This is the free, bulging wall of the first air room in a wearable inflatable arm. The room lies across the belly, braces the arm sideways and takes in the air. Datum: the back face of the flat wall behind it, at the middle of the mouth toward the next fold; x runs away from that fold.

- Flat wall: 0.5 mm coated cloth, 76 mm high.
- Fold: at the mouth its outside is 60 mm high and stands 49 mm off the datum. Its cuff reaches 6 mm into this part, with a seam 75 mm high.
- The other end is shut.
- Air port: an 18 mm flange, 1 mm thick, sealed from inside, with a 6 mm stem.
- Air: 90 kPa in use, 150 kPa in proof.
- The waist leaves 90 mm along x.
- Each arm has two: 20 a year.

Coated nylon of 0.5 mm seals to the flat wall by heat. The seam crosses steps of 0.5 mm at the cuff's edges and at both ends of the panels' lap. The press's silicone pad pushes the cloth down into them, and a strip of 0.1 mm hot-melt TPU film in the seam fills the gaps that are left, which would otherwise leak. In proof the seam is peeled with 0.15 × 32.5 = 4.9 N/mm, and bears about 6, so it is kept at least 5 mm wide all round.

The cushion is 76 mm long, for a broad base against side loads. Flat cloth won't take a dome. The shut end is therefore a laser-cut panel of its own, lapped over the crown onto a second panel; both are laid on a pad and trimmed. They take the remaining curve by the cloth's give on the bias.

At the mouth the wall runs straight for 5 mm over the fold's cuff, and its seam steps up by one ply to clear the cuff. The crown stands 50 mm off the datum. A stiff flange can't seal on a curve, so the port gets a flat land, 20 mm across inside, with a 6 mm hole.

The model, in FreeCAD:

```python
"""Root cushion. The origin lies on the flat wall's back face at the shut end's edge, 76 mm from the brief's datum, and x runs toward the fold.
It is drawn as one skin: the lap of its two panels, at x = 23, is left out."""

import math
import FreeCAD as App
import Part
from FreeCAD import Vector

CLOTH = 0.5  # nylon with a TPU coat on both faces; it bears 20 N/mm, and a seam 6 N/mm in peel
SEAM = 5
LAP = 5  # a cushion's mouth lies this far on the cuff of its fold
INLET_BORE = 6
INLET_LAND = 20
TRUNK_MOUTH, TRUNK_EDGE = (30, 48), 38  # the bulge is half the trunk's width
CUFF = 6
LENGTH = 76
ROWS = [(6, 0, 32, 2, 1.7), (12, 0, 32, 22, 1.4), (23, 0, 32, 43, 1.05), (34, 0, 31, 48, 1), (48, 0, 31, 48.5, 1), (62, 0, 32, 48.5, 1)]  # x, y, half, bulge, point
INLET = Vector(36, 0, 0)


def eased(rows, count):
    """Rows at even steps, on curves through the given ones that never overshoot them."""
    steps = [math.hypot(b[0] - a[0], max(abs(v - u) for u, v in zip(a[1:], b[1:]))) for a, b in zip(rows, rows[1:])]
    rates = [[(v - u) / h for u, v in zip(a, b)] for a, b, h in zip(rows, rows[1:], steps)]
    slopes = [rates[0], *([2 * p * q / (p + q) if p * q > 0 else 0 for p, q in zip(a, b)] for a, b in zip(rates, rates[1:])), rates[-1]]
    out = []
    for i in range(count):
        s, k = i * sum(steps) / (count - 1), 0
        while k < len(steps) - 1 and s > steps[k]:
            s, k = s - steps[k], k + 1
        t, h = s / steps[k], steps[k]
        out.append([(1 + 2 * t) * (1 - t) ** 2 * a + t * (1 - t) ** 2 * h * p + t * t * (3 - 2 * t) * b + t * t * (t - 1) * h * q for a, b, p, q in zip(rows[k], rows[k + 1], slopes[k], slopes[k + 1])])
    return out


def dee(x, y, half, bulge, point, base, skin=0.0):
    """The free wall's curve across the bladder, skin further out, shut below its base."""
    on = lambda t: Vector(x, y + half * math.cos(t), base + bulge * round(math.sin(t), 9) ** point)
    spots = []
    for k in range(13):
        t = k * math.pi / 12
        heading = (on(min(t + 0.02, math.pi)) - on(max(t - 0.02, 0))).normalize()
        spots.append(on(t) + Vector(0, heading.z, -heading.y) * skin)
    for end in (0, -1):
        spots[end] = Vector(x, spots[end].y, base)
    curve = Part.BSplineCurve()
    curve.interpolate(Points=spots, Parameters=[float(k) for k in range(13)])
    below = Part.makePolygon([spots[-1], Vector(x, spots[-1].y, base - 2), Vector(x, spots[0].y, base - 2), spots[0]])
    return Part.Wire([curve.toShape(), *below.Edges])


def sleeve(wires, runs):
    """A loft through the wires that runs on straight at each end, by that end's vector."""
    walls = sorted(Part.makeLoft(wires, True, False, False, 8).Faces, key=lambda f: f.CenterOfMass.x)
    faces = walls[1:-1]
    for cap, run in zip((walls[0], walls[-1]), runs):
        faces += [cap.translated(run), *(edge.extrude(run) for edge in cap.Edges)]
    shell = Part.makeCompound(faces)
    shell.sewShape()
    return Part.Solid(shell.Shells[0])


def room_rows():
    """The cushion's rows, from the shut end to the lap at its mouth."""
    return [*ROWS, (LENGTH - LAP, 0, TRUNK_MOUTH[0] - CLOTH, TRUNK_MOUTH[1], 1)]


def cushion_dome(skin=0.0, past=0.0):
    """The air room, or with skin its outside. past: it runs on beyond its mouth."""
    skin += CLOTH
    wires = [dee(*row, CLOTH, skin) for row in eased(room_rows(), 18)]
    return sleeve(wires, [Vector(-skin, 0, 0), Vector(LAP + past, 0, 0)])


def seam_rows():
    """The margin as rows (x, half height). It lies a full seam from the air room, measured square to its foot, and is as wide as a fold where it laps one."""
    feet, margin = eased(room_rows(), 60), 2 * CLOTH + SEAM
    start, end = feet[0][0], LENGTH - CUFF
    steps = max(math.ceil((end - start) / 4), 1)

    def reach(x):
        beside_room = [half + math.sqrt(margin**2 - (x - at) ** 2) for at, y, half, *_ in feet if abs(x - at) < margin]
        beside_fold = TRUNK_EDGE - max(abs(x - LENGTH) - CUFF, 0)
        return round(max(*beside_room, beside_fold), 1)

    rows = [(x, reach(x)) for x in (start + (end - start) * k / steps for k in range(steps + 1))]
    return [(0, rows[0][1]), *rows, (LENGTH, TRUNK_EDGE)]


def seam_outline(z):
    """The cushion's welded margin, at height z."""
    rows = seam_rows()
    points = [Vector(x, -half, z) for x, half in rows] + [Vector(x, half, z) for x, half in reversed(rows)]
    return Part.Face(Part.makePolygon([*points, points[0]]))


# Height of the inlet's land
crown = 4 * CLOTH + max(row[3] for row in ROWS)

outside, room = cushion_dome(CLOTH), cushion_dome(past=1)

# The seam climbs onto the cuff of the fold
flange = seam_outline(CLOTH).extrude(Vector(0, 0, CLOTH))
cuff_zone = Part.makeBox(2 * (CUFF + CLOTH), 2 * TRUNK_EDGE, 4 * CLOTH, Vector(LENGTH - CUFF - CLOTH, -TRUNK_EDGE, CLOTH))
step = seam_outline(2 * CLOTH).extrude(Vector(0, 0, CLOTH)).common(cuff_zone)
flange = flange.fuse(step).removeSplitter()

skin = outside.fuse(Part.makeCylinder(INLET_LAND / 2 + CLOTH, crown, INLET))
skin = skin.cut(Part.makeBox(LENGTH + 20, 100, 10 + 1.5 * CLOTH, Vector(-10, -50, -10)))
skin = skin.fuse(flange).removeSplitter()
skin = skin.cut(Part.makeBox(2 * CUFF, 2 * (TRUNK_EDGE - CLOTH), 2 * CLOTH, Vector(LENGTH - CUFF, CLOTH - TRUNK_EDGE, 0)))
skin = skin.cut(room)
skin = skin.cut(Part.makeCylinder(INLET_LAND / 2, crown - CLOTH, INLET))
skin = skin.cut(Part.makeCylinder(INLET_BORE / 2, 2 * crown, INLET))

result = skin.removeSplitter()
Part.show(result)
```
